A grapple jaw swings on a 40 mm pin that is fixed in the jaw and turns in the frame's bushes. This part joins the pin to one outer tine, a 15 mm plate with a 52.4 mm hole; the tine's outer face is the datum. A thrust washer runs on the inner face, so nothing may stand out there. One M10 bolt must cross part and pin to stop the pin from turning or creeping; its hexagon is 16 mm across flats, and must clear any joint at the tine. With the jaw blocked at mid stroke, each side of the pin carries 100 kN. Pin friction puts about 200 Nm on each bolt. The jaw works in grit and rain. Two a grapple makes 400 a year.

The inner face must stay flat, so the boss goes in from outside. A 52 mm spigot, 15 mm long, fills the tine's hole and ends flush with the tine's inner face. A 60 mm head takes the only weld, a fillet with 6 mm legs. Its throat area is 4.2 x π x 60 = 790 mm², so 100 kN gives 126 MPa.

The head is 25 mm high, which makes the bore 40 mm long: 100,000 / (40 x 40) = 63 MPa on the pin. The cross hole, 10.5 mm wide, lies 16 mm above the tine. The bolt's corners then stand 6.8 mm above it and pass the weld. At 200 Nm the bolt is sheared with 5 kN on each side of the pin.

The boss is turned from S355 bar. Its bore is finished after welding, in line with the other side.

The part in CadQuery (millimetres):

```python
"""Near boss."""

import cadquery as cq


def section(outside, inside):
    """Half section of a round piece about z, from (diameter, z) points of its outside and its bore, both with rising z."""
    return cq.Workplane("XZ").polyline([(d / 2, z) for d, z in outside + inside[::-1]]).close()


def bore(d, z0, z1, lead=1):
    """A bore with a lead-in at each end."""
    return [(d + 2 * lead, z0), (d, z0 + lead), (d, z1 - lead), (d + 2 * lead, z1)]


PLATE = 15  # thickness of the outer tine
PIVOT_D = 40
BOSS_D = 60
BOSS_SPIGOT = 52
NEAR_BOSS_HEAD = 25
NEAR_BOLT_AT = 16
CROSS_HOLE = 10.5


def spigot_boss(d, length, spigot, spigot_length, lead=1):
    """Outside of a boss whose shoulder lies at z = 0 and whose spigot points down into a plate."""
    return [(spigot - 2, -spigot_length), (spigot, 1 - spigot_length), (spigot, 0), (d, 0), (d, length - lead), (d - 2 * lead, length)]


head = NEAR_BOSS_HEAD
spigot_length = PLATE
bolt_at = NEAR_BOLT_AT

boss = section(
    spigot_boss(BOSS_D, head, BOSS_SPIGOT, spigot_length, lead=3),
    bore(PIVOT_D, -spigot_length, head),
).revolve(360, (0, 0, 0), (0, 1, 0))

cross_hole = (
    cq.Workplane("YZ")
    .center(0, bolt_at)
    .circle(CROSS_HOLE / 2)
    .extrude(BOSS_D / 2, both=True)
)

result = boss.cut(cross_hole)
```
